Fixed half of a click-stop wrist for a child's prosthesis, 100 a year. Datum: centre of its top face; heights count downward.
- It sits in a socket collar of 39 mm bore. M2 screws enter radially at 4.5 mm, at bearings 29, 101, 173 and 245 degrees. A wall closes the collar at 20.5 mm.
- The hand's disc rides 0.3 mm above the top. It has 24 radial teeth, 1.1 high with 30 degree flanks and 0.3 mm tips, from radius 16 to 19; a 12 mm pilot through the middle; and a stop fin of 9.8 mm radius, 40 degrees wide, reaching 2.5 mm down. The fin's middle travels from bearing -60 to 120.
- A spring, 17 mm outside and 11.5 long, pushes with 30 N between this plate and a 30 mm sheet disc at 16.5 mm, which moves with the hand.
- The hand may lift 1.2 mm to turn. The disc must then meet a stop that takes 200 N.

The spring's length fixes the heights: 16.5 - 11.5 leaves a roof 5 mm thick for it to push against. Where the fin's sector is sunk 2.8 mm into it, 2.2 mm are left; the spring's 30 N bend that with about 1 MPa, which is little for ABS. Below the roof a skirt, 22 mm outside and 18 inside, guides the spring. It ends at 15.3 mm, so the disc meets it after 1.2 mm of lift, just beyond the 1.1 mm teeth. At 200 N the skirt carries 1.6 MPa, which ABS does easily.

The body is 38.6 mm across, for 0.2 mm of play in the collar, and 9 mm thick, to hold four radial inserts. Its underside is hollowed to 5.5 mm between ribs and bosses, to save weight.

On top, 24 grooves match the teeth's flanks but are deeper at the tip, so the teeth seat on their flanks without play. A sunken sector of 221 degrees lets the fin travel its 180 degrees and stops it at both ends. The pilot's bore is 12.3 mm.

I print it standing on its skirt, so the grooves come out on top, free of support. The body does need support, as it overhangs the skirt by 8.3 mm all round, 6.3 mm above the bed, and so does the roof inside the skirt.

The part in CadQuery (millimetres):

```python
"""Wrist plate. The spring sits under its roof; its skirt stops the sheet disc below the spring when the hand is pulled."""

import math
import cadquery as cq

SOCKET_H = 150
SOCKET_TOP_D = 44
COLLAR_WALL = 2.5
COLLAR_Z = 137.5
COLLAR_FREE_BEARING = -43
COLLAR_HOLES = 5
COLLAR_BEARINGS = [COLLAR_FREE_BEARING + k * 360 / COLLAR_HOLES for k in range(COLLAR_HOLES)]
SPIGOT_D, SPIGOT_H = SOCKET_TOP_D - 2 * COLLAR_WALL - 0.4, 4
DISC_T, PLATE_T, ROOF_T, SKIRT_D = 4, 9, 5, 22
WRIST_GAP, WRIST_LIFT = 0.3, 1.2  # the hand stands on its teeth, clear of plate and socket, and lifts so far
WRIST_TURN = (-150, 30)  # half a turn, counted from where the fin's middle is at FIN_BEARING
INDEX_TEETH, INDEX_TOOTH_H, INDEX_TOOTH_TIP, INDEX_RAMP, INDEX_TOOTH_FROM = 24, 1.1, 0.3, 30, 16
SPRING_D = 17
SPRING_FITTED = 11.5
PILOT_D = 12
FIN_R, FIN_ARC, FIN_H, FIN_BEARING = 9.8, 40, 2.8, 90  # the stop that keeps the leads from winding up
POCKET_R = 16.8
POCKET_RIB = 2.4
POCKET_BOSS_D = 8
PLATE_POCKET = 5.5
M2_INSERT_D = 3
FAR = 60  # how far a cut runs out


def polar(r, bearing):
    return r * math.cos(math.radians(bearing)), r * math.sin(math.radians(bearing))


def bearing_of(start, end):
    return math.degrees(math.atan2(end[1] - start[1], end[0] - start[0]))


def radial(bearing, r, z):
    return cq.Plane(origin=(*polar(r, bearing), z), normal=(*polar(1, bearing), 0))


def pockets(bosses, boss_d, deep):
    """The room between the ribs of a round plate, up from z = 0: a rib runs from the middle through each boss to the rim."""
    room = cq.Workplane("XY").circle(POCKET_R).extrude(deep)
    for at in bosses:
        rib = cq.Workplane("XY").box(FAR, POCKET_RIB, deep, centered=(False, True, False))
        room = room.cut(rib.rotate((0, 0, 0), (0, 0, 1), bearing_of((0, 0), at)))
    return room.cut(cq.Workplane("XY").pushPoints(bosses).circle(boss_d / 2).extrude(deep))


def index_grooves():
    """Grooves for radial V teeth that point down from z = 0: the same flanks, with room at the tip and the ends."""
    slope, more = 1 / math.tan(math.radians(INDEX_RAMP)), 0.3
    half, tip = INDEX_TOOTH_TIP / 2 + INDEX_TOOTH_H * slope, INDEX_TOOTH_TIP / 2
    bottom = -INDEX_TOOTH_H - 0.15
    groove = (
        cq.Workplane("YZ")
        .workplane(offset=INDEX_TOOTH_FROM - more)
        .polyline([(-half, 0), (-tip, -INDEX_TOOTH_H), (-tip, bottom), (tip, bottom), (tip, -INDEX_TOOTH_H), (half, 0)])
        .close()
        .extrude(SPIGOT_D / 2 - INDEX_TOOTH_FROM + 1)
    )
    return [groove.rotate((0, 0, 0), (0, 0, 1), k * 360 / INDEX_TEETH) for k in range(INDEX_TEETH)]


def fin(r, arc, high):
    """A sector about the wrist's axis, down from z = 0."""
    return (
        cq.Workplane("XY")
        .lineTo(*polar(r, FIN_BEARING - arc / 2))
        .threePointArc(polar(r, FIN_BEARING), polar(r, FIN_BEARING + arc / 2))
        .close()
        .extrude(-high)
    )


PLATE_Z = SOCKET_H - SPIGOT_H - DISC_T

skirt = ROOF_T + SPRING_FITTED - WRIST_LIFT
bosses = [polar(POCKET_R - POCKET_RIB, bearing) for bearing in COLLAR_BEARINGS[1:]]
plate = (
    cq.Workplane("XY")
    .circle(SPIGOT_D / 2)
    .extrude(-PLATE_T)
    .faces("<Z")
    .edges()
    .chamfer(0.8)
    .cut(pockets(bosses, POCKET_BOSS_D, PLATE_POCKET).translate((0, 0, -PLATE_T)))
    .union(cq.Workplane("XY").circle(SKIRT_D / 2).extrude(-skirt))
    .cut(cq.Workplane("XY").circle(PILOT_D / 2 + 0.15).extrude(-FAR))
)
plate = plate.faces(">Z").edges(cq.selectors.RadiusNthSelector(0)).chamfer(0.5)
plate = plate.cut(cq.Workplane("XY", origin=(0, 0, -ROOF_T)).circle(SPRING_D / 2 + 0.5).extrude(-FAR))
plate = plate.cut(
    fin(FIN_R + 0.3, FIN_ARC + WRIST_TURN[1] - WRIST_TURN[0] + 1, FIN_H).rotate((0, 0, 0), (0, 0, 1), sum(WRIST_TURN) / 2)
)
for groove in index_grooves():
    plate = plate.cut(groove.translate((0, 0, WRIST_GAP)))
for bearing in COLLAR_BEARINGS[1:]:
    plate = plate.cut(
        cq.Workplane(radial(bearing, SPIGOT_D / 2 + 1, COLLAR_Z - PLATE_Z)).circle(M2_INSERT_D / 2).extrude(-7.5)
    )

result = plate
```
